Standing riders on a bus hold on to upright poles of 35 mm stainless tube with a 3 mm wall, about 2.0 m long. We need the foot that joins a pole to the floor, and the same piece again at the ceiling: 160 a year. At both places the structure offers two M6 threads, 64 mm apart, in line along the bus, with the pole midway between them. At the ceiling they are rivet nuts in the underside of a tube 50 mm wide, with a 3 mm wall and corners rounded to 4 mm, that runs along the bus; their heads, 13 mm across, stand 1.5 mm proud of it. The ceiling lining leaves a slot 94 mm wide for it. Take 1 kN of sideways pull halfway up the pole, with both ends held rigidly. Wet shoes and mopping at the floor.

A round plate of stainless 304 does both ends: it matches the pole, so the two can be welded, and it stands the wet floor without paint. It is laser-cut, 90 mm in diameter, which passes the 94 mm slot.

With rigid ends, 1 kN at mid-height puts 1,000 × 2.01 / 8 = 251 N m into each flange. When the pull is along the bus, the plate levers on its edge, 77 mm from the far screw, which then takes 3.3 kN. That force bends the plate beside the pole, 14.5 mm from the screw, with 34 MPa at a thickness of 10 mm. On the other side the edge pushes back as hard, 27.5 mm from the pole, and bends the plate with 65 MPa, under its yield of about 200 MPa. Across the bus the lever is only 45 mm at the floor, and the full pull bends the plate with 111 MPa: that is its weak direction.

This pull sets the thickness. A plate of 4.76 mm would bend with 286 MPa along the bus and 490 MPa across it, and so yield in either direction. Against that thinner plate the pole is 10.5 mm shorter, which is asked of its designer: 2,012.5 mm. The screws are 5 mm longer: M6 × 40 at the floor and M6 × 25 at the ceiling. At the ceiling the plate would also rock across the bus on the two nut heads. So it lies there on a steel packing, a piece of its own, 1.5 mm thick, 50 mm wide and 90 mm long, with 14 mm holes round the heads. The packing's ends are rounded to the plate's radius of 45 mm: square corners would reach 51 mm from the pole's middle and foul the lining at the slot's round end. The tube is flat only to 21 mm from its middle; with that lever each screw takes 6.0 kN, within the reach of class 8.8. The rivet nut and the tube's 3 mm wall are weaker than the screw, and are not yet shown to hold: before the poles are fitted, a nut set in a piece of this tube must be pulled with 6.0 kN, and neither slip nor leave the wall bent.

The screw holes are 6.6 mm. An M6 head then sits 9 mm clear of the tube, room enough for the weld and a key.

The model of the plate, in OpenSCAD:

```openscad
// Pole flange.

$fn = 96;

FLANGE_T = 10;  // 4.76 would yield under 1 kN halfway up the pole
POLE_SCREWS = [-32, 32];
FLANGE_D = 90;
BORE_D = 14;
SCREW_D = 6.6;

// A flat piece on z = 0, less its holes.
module pole_flange() {
    linear_extrude(FLANGE_T)
        difference() {
            circle(d = FLANGE_D, $fn = 192);
            circle(d = BORE_D);
            for (u = POLE_SCREWS)
                translate([u, 0])
                    circle(d = SCREW_D);
        }
}

pole_flange();
```
